After a curve, an HO coupler must return to the car's centreline by itself, and this spring does it, from up to 15.3° either way; 40,000 a year are dropped into their boxes by hobbyists before the coupler goes in from below. Taking the box's 3.2 mm post as datum, the room is 6.0 mm wide, closed 2.7 mm behind the post and open to the front, and 1.65 mm high, of which the coupler's flat shank takes 1.4 mm. That shank is 2.4 mm wide, has a 4.8 mm eye round the post, and is bevelled along its top edges to a 1.4 mm flat.

Only 0.25 mm of height is left above the shank, so the spring is 0.05 mm phosphor bronze strip: a flat plate on the post with two fingers folded down beside the shank.

The free fingers stand 2.05 mm apart at their tips. The shank's 1.4 mm flat enters between them and its bevels spread them, so both press on its sides when it is straight.

At full swing one finger bends about 1.8 mm over a length of 5.45 mm. It is widest at the root, which evens out the stress only in part: the width w is 0.3 mm at the tip, 0.55 mm at 4.4 mm from it and 1.25 mm at the root. Away from the root's corner, the stress peaks at the 4.4 mm point. With x measured from the tip, ∫x²/w dx over the finger is 90 mm², so the peak is roughly 110,000 × 0.05 × 1.8 / 2 × (4.4 / 0.55) / 90 = 440 MPa, still within hard bronze, which yields at about 500 MPa. The root's corner sees more and may yield, so life is to be tested, and whether the fingers still press on the straight shank after full swings.

Two sprung feet press on the back wall and hold the plate's hole against the post, which keeps the spring square. A progressive die cuts and folds it.

The model, in OpenSCAD:

```openscad
// Centring spring.

$fn = 96;

PLAY = 0.2;  // moulded running fits
BOX_POST_D = 3.2;
LEAF_T = 0.05;
LEAF_R = 0.15;
LEAF_NOSE_W = 2;
LEAF_NOSE_Y = 2.7;
FINGER_ANGLE = 17;
FINGER_OFFSET = 2.6;
FINGER_BACK = -1.25;
FINGER_ROOT = -0.45;
FINGER_TIP = 5;
FINGER_DROP = 1.4;
FINGER_EDGE = [[FINGER_TIP, 1.1], [0.6, 0.85], [-0.2, 0.45], [FINGER_ROOT, LEAF_R]];  // along, and down to its top edge: wide at the root, which takes the most moment
FOOT_X = 1.5;
FOOT_W = 0.9;
FOOT_Y = -2.1;
FOOT_L = 1.4;
FOOT_ANGLE = 68;

bend_x = FINGER_OFFSET - LEAF_R;
bend_steps = 24;
eps = 0.01;

// A closed outline from its half at positive first coordinates.
function mirrored(half) =
    concat(half, [for (i = [len(half) - 1:-1:0]) [-half[i][0], half[i][1]]]);

function along_finger(p) =
    let (c = cos(FINGER_ANGLE), s = sin(FINGER_ANGLE))
    [p[0] * c - p[1] * s, p[0] * s + p[1] * c];

// Half the outline of the centring spring between its bends, from back to front.
function leaf_plate() =
    let (side = [
        [bend_x - 0.1, FINGER_BACK],
        [bend_x, FINGER_BACK],
        [bend_x, FINGER_ROOT],
        [bend_x - 0.1, FINGER_ROOT],
        [bend_x - 0.1, 1.6]
    ])
    concat(
        [[FOOT_X + FOOT_W, FOOT_Y]],
        [for (p = side) along_finger(p)],
        [[LEAF_NOSE_W / 2, LEAF_NOSE_Y]]
    );

// Distance out from the start of a bend, and height, at an angle round it.
function on_bend(radius, angle) =
    [radius * sin(angle), radius * cos(angle) - LEAF_R];

// Section of a downward bend and the straight leg after it; it starts eps inside the plate.
module bend(angle, leg) {
    run = leg * [cos(angle), -sin(angle)];
    polygon(concat(
        [[-eps, 0], [-eps, LEAF_T]],
        [for (i = [0:bend_steps]) on_bend(LEAF_R + LEAF_T, angle * i / bend_steps)],
        [on_bend(LEAF_R + LEAF_T, angle) + run, on_bend(LEAF_R, angle) + run],
        [for (i = [bend_steps:-1:0]) on_bend(LEAF_R, angle * i / bend_steps)]
    ));
}

module finger() {
    rotate([0, 0, FINGER_ANGLE]) {
        // the bend
        translate([bend_x, FINGER_ROOT, 0])
            rotate([90, 0, 0])
                linear_extrude(FINGER_ROOT - FINGER_BACK)
                    bend(90, eps);
        // drawn free: its tip presses 0.2 on the shank
        translate([FINGER_OFFSET, 0, 0])
            rotate([90, 0, 90])
                linear_extrude(LEAF_T)
                    polygon(concat(
                        [[FINGER_BACK, -FINGER_DROP], [FINGER_TIP, -FINGER_DROP]],
                        [for (p = FINGER_EDGE) [p[0], -p[1]]],
                        [[FINGER_BACK, -LEAF_R]]
                    ));
    }
}

// drawn free: the feet press 0.1 on the back of the box and keep the spring square
module foot() {
    translate([FOOT_X + FOOT_W, FOOT_Y, 0])
        rotate([90, 0, -90])
            linear_extrude(FOOT_W)
                bend(FOOT_ANGLE, FOOT_L);
}

module leaf() {
    linear_extrude(LEAF_T)
        difference() {
            polygon(mirrored(leaf_plate()));
            translate([0, PLAY / 2])  // its back edge bears on the post
                circle(d = BOX_POST_D + PLAY);
        }
    for (side = [0, 1])
        mirror([side, 0, 0]) {
            finger();
            foot();
        }
}

leaf();
```
